A transceiver chip in a small module without a fan gives off 0.45 W and must pass it to the metal frame that faces it.

- Chip: 5 x 5 mm, flat top.
- Frame: a flat metal face 5.4 mm wide, parallel to the chip, 1.15 mm away at nominal size. Casting, board and solder all vary that gap.
- The board carrying the chip is 1.0 mm thick and held by one small screw, 5.2 mm from the chip's centre, so the part between must not push hard.
- The frame reaches 70 °C.
- It is placed by hand before the board goes in, and must stay put.
- 500,000 a year.

The gap varies and the board is thin, so the filler has to be soft: a ceramic-filled silicone sheet, which also stays on the frame by its own tack.

It is 1.5 mm thick in a 1.15 gap. That squeezes it by 0.35 mm, or 23 percent, and it keeps touching until the gap has grown by the same 0.35. A thicker pad would push harder on the board, and the heat's path would still be the 1.15 gap.

At 5 x 5 mm it covers the whole chip. With a filler of 3 W/m·K the resistance is 0.00115/(3 x 0.000025) = 15 K/W, so 0.45 W raises the chip about 7 K over the frame. The outline is a plain square with 0.5 corners, which a steel-rule die cuts cleanly.

CAD program (CadQuery, mm):

```python
"""Thermal pad."""

import cadquery as cq

CHIP = 5.0
GAP_PAD_T = 1.5
GAP_PAD_R = 0.5
length = CHIP
width = CHIP
thickness = GAP_PAD_T
radius = GAP_PAD_R

result = (
    cq.Workplane("XY")
    .rect(length, width)
    .extrude(thickness)
    .edges("|Z")
    .fillet(radius)
)
```
